- The operator sets a grinder's work speed on this cover. It shuts in live 240 V parts on the cabinet's outer wall, amid abrasive dust.
- Places are from the middle of the unit, right and up; depths from the wall.
- Behind it: a back plate, 104 x 203 mm, and three M4 standoffs that end 45.5 mm from the wall, at (±34, 77) and (0, -32.5).
- In its face: a potentiometer with a 10 mm neck at (0, 17), whose 42 mm knob turns 300° and needs a scale; a 12 mm pilot lamp at (0, -64.5); a 6 mm toggle switch at (31.5, -64.5); a rocker switch, 12.8 x 19.1, at (-31.5, -64.5).
- A circuit board hangs behind the face on M3 screws at (±28, 43) and (±43, -5).
- Two cords leave downward through M12 glands at ±34, 20 mm from the wall.
- It must be earthed.
- 60 a year.

The case is a pan, 108 x 207 mm and 47 deep. Its 1.5 mm face rests on the standoffs and its sides reach the wall. Inside it measures 105 x 204, so it passes over the back plate with 0.5 mm all round. Between the bends and the wall, corners are closed to 0.2 mm against dust. The bend relief at each corner of the face would leave a hole 2.25 mm square, straight into the case. So all four are welded shut after bending and dressed flush, before the case is tumbled and painted.

It is laser-cut and bent from aluminium 5052-H32, which takes an inside radius of one thickness. Hard 6061-T6 would be likely to crack there.

The laser also engraves the speed scale while the sheet is flat: 51 marks, 6° apart over the knob's 300°. They start at a radius of 24 mm, since the knob covers 21. Each fifth mark is longer.

The face has no holes but those for its screws, controls and lamp. Even a 2.5 mm hole at (-10, 88) would let dust or a thin wire in to live tags 20 mm behind the face.

Both glands are in the underside, so dust doesn't settle round the cords. Between them is a hole for a pressed-in earth stud, as the case is metal round live parts. After welding, the case is tumbled to take off its sharp edges, and painted with the earth stud's seat masked. The scale's marks are then filled with black paint, since they would hardly show under a coat of one colour.

The part in CadQuery (millimetres):

```python
"""Control case. Built face down: z runs from the face to the wall, y is up, and x runs to the operator's left."""

import math
import cadquery as cq

MARK_DEPTH = 0.3
WALL_T = 1.5
BOX_W = 108
BOX_H = 207
BOX_D = 47
KNOB_UP = 17
SWITCH_UP = -64.5
SWITCH_PITCH = 31.5
BOX_GLAND_X = 34
BOX_GLAND_OUT = 20
SCALE_TICKS, SCALE_ARC, SCALE_RADII = 51, 300, (24, 32, 36)


def polar(r, degrees):
    return r * math.cos(math.radians(degrees)), r * math.sin(math.radians(degrees))


def row(count, pitch):
    return [(k - (count - 1) / 2) * pitch for k in range(count)]


def u_channel(width, length, leg, t):
    """Sheet bent to a U at an inside radius of one thickness."""
    upright = (True, True, False)
    outside = cq.Workplane().box(width, length, leg, centered=upright).edges("|Y and <Z").fillet(2 * t)
    inside = cq.Workplane().box(width - 2 * t, length, leg, centered=upright).edges("|Y and <Z").fillet(t)
    return outside.cut(inside.translate((0, 0, t)))


def pan(width, length, depth, t):
    """Sheet with four flanges bent up, corners relieved and closed to 0.2."""
    sides = u_channel(width, length - 5 * t, depth, t)
    ends = u_channel(length, width - 5 * t, depth, t).rotate((0, 0, 0), (0, 0, 1), 90)
    flanges = cq.Workplane(origin=(0, 0, 2 * t))
    end_walls = flanges.pushPoints([(0, y) for y in row(2, length - t)]).rect(width, t).extrude(depth - 2 * t)
    side_walls = (
        flanges.pushPoints([(x, 0) for x in row(2, width - t)])
        .rect(t, length - 2 * (t + 0.2))
        .extrude(depth - 2 * t)
    )
    return sides.union(ends).union(end_walls).union(side_walls)


CLEARANCE = {3: 3.4, 4: 4.5}
CASE_PLACES = [(-34, 77), (34, 77), (0, -32.5)]
BOARD_PLACES = [(-28, 43), (28, 43), (-43, -5), (43, -5)]

case = pan(BOX_W, BOX_H, BOX_D, WALL_T)

# The bend relief at each corner of the face is welded shut, flush with the bends.
relief = 2.5 * WALL_T
outside = cq.Workplane().box(BOX_W, BOX_H, BOX_D, centered=(True, True, False)).faces("<Z").edges().fillet(2 * WALL_T)
corners = cq.Workplane().pushPoints([(x, y) for x in row(2, BOX_W) for y in row(2, BOX_H)])
case = case.union(outside.intersect(corners.rect(2 * relief, 2 * relief).extrude(relief)))

for d, places in (
    (CLEARANCE[4], CASE_PLACES),
    (CLEARANCE[3], BOARD_PLACES),
    (10.2, [(0, KNOB_UP)]),
    (12.2, [(0, SWITCH_UP)]),
    (6.2, [(-SWITCH_PITCH, SWITCH_UP)]),
):
    case = case.cut(cq.Workplane().pushPoints(places).circle(d / 2).extrude(WALL_T))
case = case.cut(cq.Workplane().center(SWITCH_PITCH, SWITCH_UP).rect(2 * 6.4, 2 * 9.55).extrude(WALL_T))

lower_end = cq.Workplane("XZ", origin=(0, -BOX_H / 2, BOX_D - BOX_GLAND_OUT))
case = case.cut(lower_end.pushPoints([(-BOX_GLAND_X, 0), (BOX_GLAND_X, 0)]).circle(12.3 / 2).extrude(-WALL_T))
case = case.cut(lower_end.circle(4 / 2).extrude(-WALL_T))  # earth stud

# The ticks round the knob; each fifth is longer.
inner, short, long = SCALE_RADII
angles = [90 + a for a in row(SCALE_TICKS, SCALE_ARC / (SCALE_TICKS - 1))]
for outer, chosen in ((long, angles[::5]), (short, [a for k, a in enumerate(angles) if k % 5])):
    ticks = []
    for a in chosen:
        x, y = polar((inner + outer) / 2, a)
        ticks.append(cq.Location((x, y + KNOB_UP, 0), (0, 0, 1), a))
    case = case.cut(cq.Workplane().pushPoints(ticks).rect(outer - inner, 0.3).extrude(MARK_DEPTH))

result = case
```
